This beam is the backbone of a cradle that lifts a 2,500 kg wheelset off its rails. It lies level, parallel to the axle. Datum: its centre.

- The wheels press down with 12.3 kN each at ±788 mm. The load arrives through welded ribs on top, 20 mm thick, at ±865 and ±1,015 mm, with feet 176 mm wide.
- Two cylinders push up from below at ±920 mm, through welded pads 190 mm wide across the beam.
- Guide pillars hang below at ±500 mm on 140 mm square pads.
- Room: 120 mm high, and 150 mm to either side of the centre; a gearmotor begins at 160 mm.

The guides want little bending. The place is wet, so caps 5 mm thick, each with an 8 mm drain hole, are welded on the beam's ends. We build three a year.

With the cylinders 132 mm outboard of the wheels, the middle of the beam sees a steady 12.3 kN x 132 mm = 1.6 kN m. A 200 x 100 x 6 box section laid flat takes that at 14 MPa, and its middle moves about 0.6 mm over the 1,840 mm between cylinders.

The width follows from the joints. The cylinder pads need 190 mm, and the flat between 12 mm corner radii is 176 mm, just what the rib feet stand on. The height of 100 mm keeps within the room given.

S235 tube welds easily, and a closed section also resists twist from off-centre loads. At 2,080 mm it ends 15 mm beyond the outer ribs. It is sawn square and has no holes, since everything is welded on. It is painted afterwards.

CAD program (build123d, mm):

```python
"""Cradle beam, drawn on end about its centre: length along z, width along x, height along y."""

from math import radians, tan
from build123d import *

CRADLE = (200, 100, 6)
CRADLE_L = 2080
BOTH, CUT = (-1, 1), Mode.SUBTRACT
section = CRADLE
length = CRADLE_L
mitres = (0, 0)

w, h, wall = section
with BuildPart() as bar:
    with BuildSketch():
        RectangleRounded(w, h, 2 * wall)
        RectangleRounded(w - 2 * wall, h - 2 * wall, wall, mode=CUT)
    extrude(amount=length / 2 + w, both=True)
    for end, mitre in zip(BOTH, mitres):
        split(bisect_by=Plane((0, 0, end * length / 2), z_dir=(end * tan(radians(mitre)), 0, -end)))

result = bar.part
```
